- Four of these guide a floating brush head under a robot's base plate, so 4,800 a year.
- Datum: the plate's top face. The plate is 3 mm thick with a 12.1 mm hole for each bush.
- A steel post, 8 mm across, stands on the head and runs up through the bush. At rest the head's top is 17 mm below datum. A 12 mm washer on the post's end is 35 mm above it.
- The bush must stop the head 6 mm up and 4 mm down from rest.
- The head weighs about 11 N and must sink by its own weight.
- The brush drags it sideways with 10 N at floor level, 73 mm below datum.
- Dust and some damp.

The danger is jamming: the drag acts far below the guides. I make the bush 42 mm long, from 11 mm below datum to 31 mm above. The side forces at its ends then add up to 10 N x (104 + 62) / 42 = 40 N over the set. With friction of 0.2 that holds back 8 N, less than the head's 11 N. A bush only 20 mm long from the same lower end would hold 14 N, and the head would hang.

The ends also do the stopping. The lower one meets the head after 6 mm, the upper one meets the washer after 4 mm.

Acetal runs dry on steel. The 8.3 mm bore leaves 0.15 mm all round for dust.

A 14 mm shoulder stands on the plate, and the 12 mm neck is threaded M12 x 1 for a panel nut below. Bore, neck and thread are turned from bar in one chucking, which keeps them in line.

The part in build123d (millimetres):

```python
"""Hood bush."""

import math
from build123d import *

BASE_T = 3
LOW = 70
DECK_Z = (52, 56)
HOOD_FLOAT = (-4, 6)
HOOD_BUSH = (14, 8.3, 42)
HOOD_NECK_D = 12


def poly(*points):
    """A closed outline; a third number rounds that corner."""
    if sum(a[0] * b[1] - a[1] * b[0] for a, b in zip(points, points[1:] + points[:1])) < 0:
        points = points[::-1]
    corners = []
    for i, p in enumerate(points):
        a, b, c = (Vector(q[0], q[1]) for q in (points[i - 1], p, points[(i + 1) % len(points)]))
        if len(p) > 2 and p[2]:
            u, w = (a - b).normalized(), (c - b).normalized()
            half = math.radians(u.get_angle(w)) / 2
            run = p[2] / math.tan(half)
            corners.append((b + u * run, b + (u + w).normalized() * (p[2] / math.sin(half) - p[2]), b + w * run))
        else:
            corners.append((b,))
    edges = []
    for here, following in zip(corners, corners[1:] + corners[:1]):
        if len(here) == 3:
            edges.append(Edge.make_three_point_arc(*here))
        if (following[0] - here[-1]).length > 1e-6:
            edges.append(Edge.make_line(here[-1], following[0]))
    return Face(Wire(edges))


def turned(profile, place=Location(), mode=Mode.ADD):
    """Revolves a half section (radius, height) about z."""
    add(place * Solid.revolve(Plane.XZ.location * poly(*profile), 360, Axis.Z), mode=mode)


def hood_bush_profile():
    """The shoulder stands on the base at z = 0; the two ends stop the head."""
    r, bore, neck = HOOD_BUSH[0] / 2, HOOD_BUSH[1] / 2, HOOD_NECK_D / 2
    foot = DECK_Z[1] + HOOD_FLOAT[1] - LOW - BASE_T
    top = foot + HOOD_BUSH[2]
    return [(bore, foot + 0.5), (bore + 0.5, foot), (neck - 0.7, foot), (neck, foot + 0.7), (neck, 0), (r, 0), (r, top - 0.5), (r - 0.5, top), (bore, top)]


with BuildPart() as bush:
    turned(hood_bush_profile())

result = bush.part
```
